A piezo mesh disc, 13.8 mm across in a soft ring of 16 mm diameter and 3.4 mm thickness, sprays water out through the side wall of a window robot, 30 degrees down toward the glass; the part wanted here holds it and fills the gap in the wall. Take the middle of the ring's front face as datum: the wall's outer face stands 9.1 mm away, measured level, the wall's notch is 14.3 mm wide with a round bottom, and a seat behind the wall offers a sloping vee 25.2 mm long and 12 mm wide. The vee is open away from the glass; over it, a rib under the robot's cover comes down to 9.8 mm from the datum, measured square to the spray. A water chamber of 19.2 mm diameter is joined on for good 5.4 mm behind the datum and squeezes the ring, two thin leads must get out, and 50,000 are needed yearly.

Holding the mesh, aiming it and closing the wall are done by one ABS moulding. ABS also lets the water chamber be welded on.

A socket, 5.4 mm deep, takes the soft ring with about 0.1 mm round it; a 2.8 mm slot in its wall lets the leads out. In front of the mesh the 1.6 mm plate has a hole that widens from 6 to 7.2 mm, so the spray doesn't wet its edge.

Two wings, 12 mm wide, bring the plate to a length of 25 mm. They drop into the vee and fix both place and tilt; the cover's rib, 0.1 mm clear of the plate, keeps them down, so there are no screws.

The snout is 14 mm wide and round below, like the notch, with walls that thin from 1.5 mm at the plate to 1.2 mm at the far end. Its end is cut aslant, nearly parallel to the robot's wall and just inside its face, so nothing sticks out to catch on a window frame. The mould parts behind the wings.

The model, in FreeCAD:

```python
"""Nozzle cap."""

import math
import FreeCAD as App
import Part
from FreeCAD import Vector

LENGTH, WIDTH, HEIGHT = 295, 142, 100
END_R = WIDTH / 2
THIN_WALL = 1.6
DRAFT = 1
RIB_DRAFT = 0.6
NOZZLE_TILT = 30
NOZZLE_Z = 34
NOZZLE_R = 61.5
SNOUT_W, SNOUT_TOP, SNOUT_END, WING_L, WING_W = 14, 7.4, 69.7, 25, 12
ATOMISER_RING_D = 16
NOZZLE_DEPTH = 5.4
AIM = App.Placement(
    Vector(NOZZLE_R, 0, NOZZLE_Z),
    App.Rotation(Vector(0, 1, 0), NOZZLE_TILT) * App.Rotation(Vector(1, 1, 1), 120),
)  # from the cap's frame (z along the spray, x along the wall) to one at the centre of the robot's round end, with x out through the wall at the nozzle and z away from the glass


def lean(height, angle=RIB_DRAFT):
    """How far a drafted face moves over a height."""
    return abs(height) * math.tan(math.radians(angle))


def rectangle(x0, x1, y0, y1, z):
    """A rectangular outline at a level."""
    return Part.makePolygon([Vector(x0, y0, z), Vector(x1, y0, z), Vector(x1, y1, z), Vector(x0, y1, z), Vector(x0, y0, z)])


def rib(x0, x1, y0, y1, root, tip, angle=RIB_DRAFT):
    """A rib or a blade of steel, with these sizes at its tip."""
    more = lean(tip - root, angle)
    return Part.makeLoft([
        rectangle(x0 - more, x1 + more, y0 - more, y1 + more, root),
        rectangle(x0, x1, y0, y1, tip),
    ], True, True)


def hoop(inner, outer, root, tip, angle=RIB_DRAFT):
    """A round wall with these radii at its tip, thicker at its root."""
    more = lean(tip - root, angle)
    base, along = Vector(0, 0, root), Vector(0, 0, tip - root)
    wall = Part.makeCone(outer + more, outer, abs(tip - root), base, along)
    return wall.cut(Part.makeCone(inner - more, inner, abs(tip - root), base, along))


def snout_plan(grow, high, z):
    """The outline, at a level, of the tongue that fills the notch in the base's wall."""
    r = SNOUT_W / 2 + grow
    arc = Part.Arc(Vector(-r, 0, z), Vector(0, -r, z), Vector(r, 0, z)).toShape()
    sides = Part.makePolygon([
        Vector(r, 0, z),
        Vector(r + lean(high, 2), high, z),
        Vector(-r - lean(high, 2), high, z),
        Vector(-r, 0, z),
    ])
    return Part.Wire([arc] + sides.Edges)


def snout(grow, high, root, tip):
    """The tongue with these sizes at its root, narrowing toward the tip."""
    less = lean(tip - root)
    return Part.makeLoft([snout_plan(grow, high, root), snout_plan(grow - less, high - less, tip)], True, True)


# Snout, wings and the atomiser's socket, with z pointing along the spray; the snout ends aslant, just inside the wall's outer face
r, reach = ATOMISER_RING_D / 2 + 0.1, 2 * (END_R - NOZZLE_R)
cap = Part.makeCylinder(r + THIN_WALL, THIN_WALL).multiFuse([
    Part.makeBox(WING_L, WING_W, THIN_WALL, Vector(-WING_L / 2, -WING_W / 2, 0)),
    Part.Face(snout_plan(0, SNOUT_TOP, 0)).extrude(Vector(0, 0, THIN_WALL)),
]).removeSplitter()
cap = cap.fuse(snout(0, SNOUT_TOP, THIN_WALL, reach)).removeSplitter()
cap = cap.cut(snout(-1.3, SNOUT_TOP - 1.3, reach, THIN_WALL))
inside = Part.makeBox(HEIGHT, LENGTH, LENGTH, Vector(SNOUT_END - HEIGHT, -LENGTH / 2, -LENGTH / 2))
cap = cap.common(inside.transformed(AIM.inverse().toMatrix()))
cap = cap.fuse(hoop(r + lean(NOZZLE_DEPTH), r + THIN_WALL - 0.1, 0, -NOZZLE_DEPTH)).removeSplitter()
cap = cap.cut(Part.makeCone(3, 3.6, THIN_WALL))
# way out for the leads
leads = rib(r - 1, r + 3, -1.4, 1.4, -NOZZLE_DEPTH, -0.6, DRAFT)
cap = cap.cut(leads.rotated(Vector(0, 0, 0), Vector(0, 0, 1), 55))

result = cap.removeSplitter()
Part.show(result)
```
